The robot has fixed, decorative arms. Each is a hollow shell: an inner half against the torso and three outer covers. Design the left inner half. Depths are from the robot's middle plane; x is rearward of its centre and z above the floor.

- The torso has a recess whose floor, with a lining, ends at depth 97. The recess reaches from x = −64 to 60 and from height 705 to 1,025, leaning rearward toward the top, and the arm's foot must fit into it.
- The outer covers meet this half at depth 124. Their common outline runs from height 706 to 1,019.
- Six 4.2 mm screws come from inside the torso at (x, z): (14, 965), (12, 890), (2, 830), (−28, 765), (−48, 723), (−31, 721). They bite into the covers' bosses, which end at depth 108.
- A guest may tug at the arm.
- 1,500 a year, dark, mostly in shadow.

This half is a spacer as much as a shell: six screws pass through it and clamp the covers to the torso. If the screws pulled across an empty space, they would draw the covers inward and open the seam. So a solid post stands round each screw, 8 mm across, and ends at depth 108, where the cover's boss lands on it. The clamping force then runs straight through plastic in compression.

The rest is a tray with a 2.5 mm wall. Its sides widen from the foot in the recess to the covers' outline at depth 124, so they release from the tool by themselves. The 4.5 mm holes run along the same direction, and no slide is needed.

I mould it in dark ABS and leave it unpainted, since it sits in shadow and colour in the plastic doesn't chip.

The model, in CadQuery:

```python
"""Left inner arm."""

import math
import cadquery as cq

THIN_WALL = 2.5
DRAFT = math.tan(math.radians(0.7))
BOSS = (8, 3.3)  # outside and pilot for a 4.2 tapping screw
CLEAR = {2: 2.4, 2.5: 2.9, 3: 3.4, 4: 4.5, 5: 5.5, 6: 6.6, 8: 9}  # clearance holes
SOCKET_Y = 96  # floor of the recess in which the arm lies
ARM_SPLIT_Y, ARM_BOSS_Y, ARM_LINER_T = 124, 108, 1
ARM = [(-76, 716, 14), (-24, 704, 18), (-4, 733), (47, 842, 60), (49, 1024, 8), (-32, 982, 22), (-33, 860, 60), (-77, 752, 30)]
ARM_ROOT = [(-56, 718, 14), (-22, 711, 16), (-6, 736), (44, 842, 60), (46, 1017, 8), (-29, 979, 22), (-30, 860, 60), (-57, 754, 30)]
ARM_SCREWS = {"upper": [(14, 965), (12, 890)], "fore": [(2, 830), (-28, 765)], "cap": [(-48, 723), (-31, 721)]}


def corners(points):
    """Each corner of an outline, the ways to its two neighbours, and its radius."""
    spots = [cq.Vector(*p[:2]) for p in points]
    for k, (here, p) in enumerate(zip(spots, points)):
        yield here, (spots[k - 1] - here).normalized(), (spots[(k + 1) % len(spots)] - here).normalized(), p[2] if len(p) > 2 else 0


def grown(points, by):
    """The outline moved outward."""
    hand = math.copysign(1, sum(a[0] * b[1] - a[1] * b[0] for a, b in zip(points, [*points[1:], points[0]])))
    moved = []
    for here, back, on, radius in corners(points):
        first, second = cq.Vector(-back.y, back.x) * hand, cq.Vector(on.y, -on.x) * hand
        spot = here + (first + second) * (by / (1 + first.dot(second)))
        moved.append((spot.x, spot.y, radius and max(radius + by * math.copysign(1, on.cross(back).z * hand), 0.8)))
    return moved


def outline(height, points):
    """The wire of an outline with rounded corners."""
    wire = cq.Workplane("XZ", origin=(0, -height, 0))
    for k, (here, back, on, radius) in enumerate(corners(points)):
        half = back.getAngle(on) / 2
        leg = radius / math.tan(half)
        start = here + back * leg
        wire = wire.lineTo(start.x, start.y) if k else wire.moveTo(start.x, start.y)
        if radius:
            crest = radius / math.sin(half) - radius
            middle, end = here + (back + on).normalized() * crest, here + on * leg
            wire = wire.threePointArc((middle.x, middle.y), (end.x, end.y))
    return wire.close().val()


def taper(*levels):
    """A drafted solid through (height, outline) levels."""
    return cq.Workplane(obj=cq.Solid.makeLoft([outline(h, points) for h, points in levels], True))


def cones(y, d, length, way=1):
    """Drafted pins at the arm's screws, widening outward or (way=-1) inward."""
    return cq.Workplane("XZ").newObject([
        cq.Solid.makeCone(d / 2, d / 2 + DRAFT * length, length, cq.Vector(u, -y, v), cq.Vector(0, -way, 0))
        for spots in ARM_SCREWS.values()
        for u, v in spots
    ])


def inner_arm(depth=0.0, top=ARM_SPLIT_Y):
    return taper(
        (SOCKET_Y + ARM_LINER_T + depth, grown(ARM_ROOT, -depth * 0.8)),
        (ARM_SPLIT_Y - 2, grown(ARM, -0.1 - depth * 1.1)),
        (top, grown(ARM, -depth * 1.1)),
    )


result = (
    inner_arm()
    .cut(inner_arm(THIN_WALL, ARM_SPLIT_Y + 1))
    .union(cones(ARM_BOSS_Y, BOSS[0], 10, way=-1))
    .cut(cones(SOCKET_Y, CLEAR[4], 20))
)
```
